A slide table's moving channel rides on this fixed block through recirculating balls. Datum: the block's centre, on the body's top face; x along the travel.

- Channel: 21 wide inside, ceiling 5.5 up. Its raceways hold 2 mm balls with centres at y ±10.25, 3.1 up.
- Plastic turns on both ends send the balls back at y ±6.25, at the same height. Each is held by M1.6 screws at y ±1.8, 2.8 up, and located by 1.55 mm pegs at y ±4, 1.7 up, reaching 1.5 in.
- Body: two 3 mm dowels at (±9.6, −2.8), 3.5 proud. M3 screws come from below at (±6.5, 0) and reach 4.5 up.
- Mounting screws with 5.5 mm heads must pass down at (±14.5, 0).
- Static moments: 11 N m in pitch and yaw, 12 N m in roll. Speed 200 mm/s.
- Quantity: 3,000 a year.

Pitch and yaw want length. At 44 mm each row holds 22 balls, about 20 of them loaded, and the end ones see an estimated 73 N, against about 245 N that would dent the arch. That figure needs 55 HRC, so the block is 420 stainless: cut from flat bar, drilled and milled, hardened, then ground on its seat, dowel holes and raceways.

The section is 20 × 5.2, which leaves 0.3 under the channel's ceiling. Each flank has a gothic arch of radius 1.06 with a grease groove in its root. Over the last 1.5 mm the arches open out, so the balls take up load gently. The return bores are 2.3 for 2 mm balls, drilled from both ends.

The dowel holes are 3.01, a push fit. In yaw each dowel takes 11,000 / 19.2 = 573 N, without relying on friction. Two 6 mm holes pass the mounting screws' heads. The peg holes are 1.5, so the pegs press in.

The part in build123d (millimetres):

```python
"""Guide block."""

from math import radians, sqrt, tan
from build123d import *

BODY_H = 25.5
MOUNT_PITCH = 29
BALL_D = 2
RACE_Y = 10.25
RACE_Z = 28.6
TURN_R = 2
RETURN_D = 2.3
ARCH_R = 0.53 * BALL_D
ARCH_SHIFT = (ARCH_R - BALL_D / 2) / sqrt(2)
GUTTER_W = 1
BLOCK_GUTTER = 1.3
ENTRY_L, ENTRY_EASE = 1.5, 0.15  # the block's raceways open toward their ends, so that the balls take up their load gently
RETURN_Y = RACE_Y - 2 * TURN_R
BLOCK_L, BLOCK_W, BLOCK_H, BLOCK_CHAMFER, BLOCK_HOLE_D = 44, 20, 5.2, 0.3, 6
BLOCK_SCREWS = [(-6.5, 0), (6.5, 0)]
BLOCK_DOWELS = [(-9.6, -2.8), (9.6, -2.8)]
DOWEL_D = 3
DOWEL_PLAY = 0.01
CAP_SCREW_Y = 1.8
CAP_SCREW_Z = -0.3
CAP_THREAD = 3.1
PEGS = [(s * 4, -1.4) for s in (1, -1)]  # on the plastic turns; they press into the block
PEG_D = 1.5
PEG_HOLE_L = 1.9
TAP_DRILL = {1.6: 1.25, 2: 1.6, 2.5: 2.05, 3: 2.5, 4: 3.3, 5: 4.2}
DRILL_POINT = 140
ALONG_X = Rot(0, 90, 0)  # lays a hole's z along +x
FROM_BELOW = Rot(180, 0, 0)


class Drilled(BasePartObject):
    """A hole along -z through (diameter, depth) steps. lead: chamfer at its mouth; point: it ends in the drill's cone."""

    def __init__(self, *steps, lead=0, point=False):
        outline, top = [(0, 0), (steps[0][0] / 2 + lead, 0)], lead
        for d, depth in steps:
            outline += [(d / 2, -top)] * (top > 0) + [(d / 2, -depth)]
            top = depth
        outline.append((0, -top - point * d / 2 / tan(radians(DRILL_POINT / 2))))
        section = Face(Wire.make_polygon([(r, 0, z) for r, z in outline]))
        super().__init__(Solid.revolve(section, 360, Axis.Z), mode=Mode.SUBTRACT)


def blind_thread(d, depth):
    """Steps of a blind tapped hole: the thread, then the tap drill two and a half pitches further."""
    return (d, depth), (TAP_DRILL[d], round(depth + 2.5 * (d - TAP_DRILL[d]), 1))


def mirrored(half):
    """A symmetric outline from its right half."""
    return half + [(-u, *rest) for u, *rest in reversed(half)]


def arch(gap=0):
    """A gothic arch about a ball's centre, with its root toward the sketch's +x; or an outline that gap inside it."""
    with BuildSketch() as groove:
        with Locations((-ARCH_SHIFT, -ARCH_SHIFT)):
            Circle(ARCH_R - gap)
        with Locations((-ARCH_SHIFT, ARCH_SHIFT)):
            Circle(ARCH_R - gap, mode=Mode.INTERSECT)
    return groove.sketch


half, race, groove = BLOCK_W / 2, RACE_Z - BODY_H, arch()
outside = mirrored([(half, 0), (half, BLOCK_H - BLOCK_CHAMFER), (half - BLOCK_CHAMFER, BLOCK_H)])
with BuildPart() as block:
    with BuildSketch(Plane.YZ):
        Polygon(*outside, align=None)
        with Locations(Location((RACE_Y, race), 180), Location((-RACE_Y, race), 0)):
            add(groove, mode=Mode.SUBTRACT)
            SlotOverall(2 * BLOCK_GUTTER, GUTTER_W, mode=Mode.SUBTRACT)
        with Locations((RETURN_Y, race), (-RETURN_Y, race)):
            Circle(RETURN_D / 2, mode=Mode.SUBTRACT)
    extrude(amount=BLOCK_L / 2, both=True)
    with Locations((0, 0, BLOCK_H)):
        with GridLocations(MOUNT_PITCH, 0, 2, 1):
            Drilled((BLOCK_HOLE_D, BLOCK_H))
        with Locations(*BLOCK_SCREWS):
            Drilled((3, BLOCK_H))
    with Locations(*[Pos(x, y, 0) * FROM_BELOW for x, y in BLOCK_DOWELS]):
        Drilled((DOWEL_D + DOWEL_PLAY, BLOCK_H), lead=0.3)
    for turn in (0, 180):
        on_end = lambda y, z: Rot(0, 0, turn) * Pos(BLOCK_L / 2, y, race + z) * ALONG_X
        with Locations(on_end(RACE_Y, 0), on_end(-RACE_Y, 0)):
            Cone(BALL_D / 2 - ENTRY_EASE, BALL_D / 2 + ENTRY_EASE, 2 * ENTRY_L, align=(Align.CENTER, Align.CENTER, Align.MAX), mode=Mode.SUBTRACT)
        with Locations(on_end(CAP_SCREW_Y, CAP_SCREW_Z), on_end(-CAP_SCREW_Y, CAP_SCREW_Z)):
            Drilled(*blind_thread(1.6, CAP_THREAD), point=True)
        with Locations(*[on_end(y, z) for y, z in PEGS]):
            Drilled((PEG_D, PEG_HOLE_L), point=True)

result = block.part
```
